A robot arm's round foot stands in a notch of a raised sheet-metal console. The cut edge of the console hangs above the plate on which the arm stands, and this part closes the side of the notch; 40 a year.

Datum: the arm's axis, and the top of the plate as height 0; "forward" is toward the work deck.
- The foot is 149 mm across. Fitters lower it into the finished well.
- The console is 2 mm DC01 with its top at height 50. From above the axis it slopes down forward at 25.5 degrees, with a 50 mm outer radius at the bend.
- The notch is a half circle of radius 82 mm behind the axis, and runs straight forward from there, 164 mm wide.
- The joint with the console must not show under the paint.
- Hand contact only; indoors.

One strip follows the whole notch: a half circle behind the arm and two straight legs forward. It is laser cut from 2 mm DC01, with the slope already in its upper edge, and then rolled. One strip avoids upright seams at the back of the well.

Its outer face has the notch's radius of 82 mm, and its upper edge ends level with the console's top. Both sheets are the same steel and thickness, so the joint can be TIG welded and ground flush before painting. The inner radius of 80 mm leaves 5.5 mm around the foot as it is lowered in.

The wall is 50 mm high at the rear and falls with the console. The legs end 96 mm ahead of the axis, where they are still 4.3 mm high, since a strip that ran out to nothing would have a weak, sharp tip.

The part in build123d (millimetres):

```python
"""Well wall. The arm's axis is at x = 0, y = -205, the top of the plate at z = 855, and forward is +y."""

import math
from build123d import *

WIDTH = 550
LENGTH = 655
DECK_Z = 855
RIM_Z = 905
SHEET = 2
RAMP = [(-205, RIM_Z), (-100, DECK_Z)]
RAMP_ANGLE = math.degrees(math.atan2(RIM_Z - DECK_Z, RAMP[1][0] - RAMP[0][0]))
ARM_Y = -205
WELL_R = 80


def polar(r, angle):
    return r * math.cos(math.radians(angle)), r * math.sin(math.radians(angle))


def well(radius):
    """The plan of the notch in which the arm's foot stands."""
    with BuildSketch() as sketch:
        with Locations((0, ARM_Y)):
            Circle(radius)
            Rectangle(2 * radius, LENGTH, align=(Align.CENTER, Align.MIN))
    return sketch.sketch


with BuildPart() as part:
    extrude(well(WELL_R + SHEET) - well(WELL_R), RIM_Z)
    with BuildSketch(Plane.YZ) as side:
        end = Vector(RAMP[1]) + Vector(polar(-10, -RAMP_ANGLE))
        Polygon((-LENGTH, DECK_Z), (end.X, DECK_Z), (end.X, end.Y), RAMP[0], (-LENGTH, RIM_Z), align=None)
        fillet(side.vertices().sort_by_distance(RAMP[0])[0], 50)
    extrude(amount=WIDTH, both=True, mode=Mode.INTERSECT)

result = part.part
```
